Please design the base of an RF amplifier module. It leads 810 W from one transistor into a water-cooled plate, through a 0.05 mm film of compound (3 W/mK), and must unscrew from above without opening the water circuit. Two per generator, 1,000 a year.

Origin at the transistor's centre on the base's top face; x across, y lengthways, mm.

- Transistor: flange 32.3 (x) by 10.2 (y). Its leads lie on the board, 2.1 above the flange's underside.
- Board: 0.8 thick, x ±35, y -40 to 95, underside bare ground; M3 screws at x ±29.5, y -35.5, -22 and 90.5.
- Cooling plate: M4 screws with 7 mm heads at x ±39, y -25, 5 and 65.
- Negative supply bar: 12 wide, across the base at y 103, one M4 screw at x 0, 45 A.

Neighbouring parts leave x ±44.5 and y -41 to 111.

The heat leaves a flange of only 3.3 cm², at 810 / 3.29 = 246 W/cm². Compound directly under it would cost 246 x 10⁴ x 0.00005 / 3 = 41 K. So the flange is soldered to copper, and the compound goes under the larger base.

The base is milled, 88 x 150 x 8 mm, and nickel-plated. Below the seat 6.7 mm of copper remains. If heat spreads at 45 degrees, it reaches the compound over 45.7 x 23.6 mm, 3.3 times the flange, and the drop falls to about 13 K.

The seat is 1.3 mm deep: 2.1 less the board's 0.8, which puts the leads flat on the board. It is 36.6 x 10.6 mm. The extra length makes room for the cutter's 2.2 mm corner radii beside the flange's square corners.

The plate screws stand outside the board, 0.5 mm from head to edge, so the module comes off whole. Behind the board 15 mm of the base stays free, where the negative bar lies directly on it.

The part in CadQuery (millimetres):

```python
"""Spreader. Board and transistor are sweat-soldered to it in one heat; it lies on the plate in thermal compound."""

import cadquery as cq

CLEAR = {3: 3.4, 4: 4.5, 5: 5.5}
AMP_FRONT = -40
SPREADER = (88, 150, 8)
AMP_HOLES = [(x, y) for x in (-29.5, 29.5) for y in (-35.5, -22, 90.5)]
SPREADER_HOLES = [(x, y) for x in (-39, 39) for y in (-25, 5, 65)]
SEAT = (36.6, 10.6)
SEAT_R = 2.2
SEAT_DEPTH = 1.3
MINUS_Y = 103

seat = cq.Sketch().rect(*SEAT).vertices().fillet(SEAT_R)

spreader = (
    cq.Workplane("XY", origin=(0, AMP_FRONT, -SPREADER[2]))
    .box(*SPREADER, centered=(True, False, False))
    .faces(">Z")
    .workplane(origin=(0, 0, 0))
    .tag("top")
    .placeSketch(seat)
    .cutBlind(-SEAT_DEPTH)
    .workplaneFromTagged("top")
    .pushPoints(SPREADER_HOLES)
    .hole(CLEAR[4])
    .workplaneFromTagged("top")
    .pushPoints(AMP_HOLES)
    .hole(3)
    .workplaneFromTagged("top")
    .pushPoints([(0, MINUS_Y)])
    .hole(4)
)

result = spreader
```
